On the front of a milling machine's fixed bed, this part ends the table's travel both ways when one of two dogs on the moving table runs against it, with up to 4 kN if the limit switch has failed. Bed and table have their front faces in one plane; measured down from the table's top, the table ends at 44, the dogs cover 13 to 33 and stand out 18, and the bed has two M8 holes at 60, 40 apart. It also carries the limit switch, 52 wide and reaching from 13 to 53, by two M4 screws 36 apart at 38, works in chips and oil, and is needed 300 times a year.

A plain block milled from C45 bar is enough, since both stops are simply its two sides. It is 60 mm wide, so the dogs meet it before they reach the body of the 52 mm switch.

It reaches from 15 to 72 below the table's top and is 10 thick. The table slides past its upper part, so the back is cut away by 1 mm from 46 upwards, 2 below the joint between table and bed. What remains meets a dog over 18 x 9 mm: 4,000 / 162 = 25 MPa.

The push acts about 36 mm above the screws. On their 40 mm spacing that adds 4 x 36/40 = 3.6 kN to each, which is why they stand near the block's edges. Their heads are sunk 6 mm, leaving 4 under them. The switch screws into two tapped M4 holes.

The part in CadQuery (millimetres):

```python
"""Stop block.

y = 0 is the table's top and +y points up, so depths below it are negative; z = 0 is the bed's front face, and +z points away from it.
front and back are the block's lower and upper edges.
"""

import cadquery as cq

CLEAR = {4: 4.5, 5: 5.5, 6: 6.6, 8: 9, 10: 11, 12: 13.5, 16: 17.5}  # clearance holes
COUNTERBORE = {5: 10, 6: 11, 8: 14, 10: 17}
TABLE_THICK = 44
DOG_Z = -23
STOP_WIDTH = 60
STOP_SCREWS = [(-20, -60), (20, -60)]
STOP_THICK, STOP_GRIP = 10, 4
LIMIT_SCREWS = [(-18, -38), (18, -38)]

front = STOP_SCREWS[0][1] - 12
back = DOG_Z + 8
step = -TABLE_THICK - 2

stop = (
    cq.Workplane("XY", origin=(0, front, 0))
    .box(STOP_WIDTH, back - front, STOP_THICK, centered=(True, False, False))
    .cut(
        cq.Workplane("XY", origin=(0, step, 0))
        .box(STOP_WIDTH, -step, 1, centered=(True, False, False))
    )
    .faces(">Z")
    .workplane(origin=(0, 0, 0))
    .pushPoints(STOP_SCREWS)
    .cboreHole(CLEAR[8], COUNTERBORE[8], STOP_THICK - STOP_GRIP)
    .faces(">Z")
    .workplane(origin=(0, 0, 0))
    .pushPoints(LIMIT_SCREWS)
    .hole(4)
)

result = stop
```
